Needed: 600 a year of the upright that joins a rear wheel's fork to the frame of a four-wheeled ride-on scooter. It stands inside the animal's hind leg and doesn't turn.

- Heights are from the floor. The fork's top plate lies at 132 mm and is 40 mm long fore and aft; the underside of the cross beam lies at 328 mm, and the beam is 30 mm wide.
- Beam and fork are of weldable mild steel.
- The wheel carries about 500 N, and drives or brakes with up to 317 N fore and aft at the floor.
- Two 14 mm steel tubes that carry the foot's rim end square on its front and back, centred at 150 mm, and are welded there.

What governs is the push of the wheel, not the weight. At the beam it bends the post with 317 N × 328 mm = 104 N m.

A square mild steel tube of 30 × 30 × 2 mm has a section modulus of about 1,815 mm³, so the stress is 57 MPa, a quarter of yield. The 500 N of weight adds only about 2 MPa. Its 30 mm width matches the beam, and leaves 5 mm of the fork's plate in front and behind for a weld. The flat faces take the rim's tubes with plain square ends.

The piece is sawn square at both ends, 196 mm long, and has no holes.

The part in build123d (millimetres):

```python
"""Rear post."""

from build123d import *

BEAM = 30
RAIL_H = 40
TUBE_WALL = 2
RAIL_Z = 348
RAIL_UNDER = RAIL_Z - RAIL_H / 2
CROWN_Z = 132
REAR_POST = (BEAM, BEAM, TUBE_WALL, RAIL_UNDER - CROWN_Z, [])


def square_tube(width, height, wall, length, holes):
    """Along x, about the origin."""
    with BuildPart() as tube:
        with BuildSketch(Plane.YZ):
            RectangleRounded(width, height, 2 * wall)
            RectangleRounded(width - 2 * wall, height - 2 * wall, wall, mode=Mode.SUBTRACT)
        extrude(amount=length / 2, both=True)
        for x, d, side, sink in holes:
            with Locations(Location((x, 0, side * height / 2), (180 * (side < 0), 0, 0))):
                if sink:
                    CounterSinkHole(d / 2, sink / 2, height / 2, counter_sink_angle=90)
                else:
                    Hole(d / 2, height / 2)
    return tube.part


result = square_tube(*REAR_POST)
```
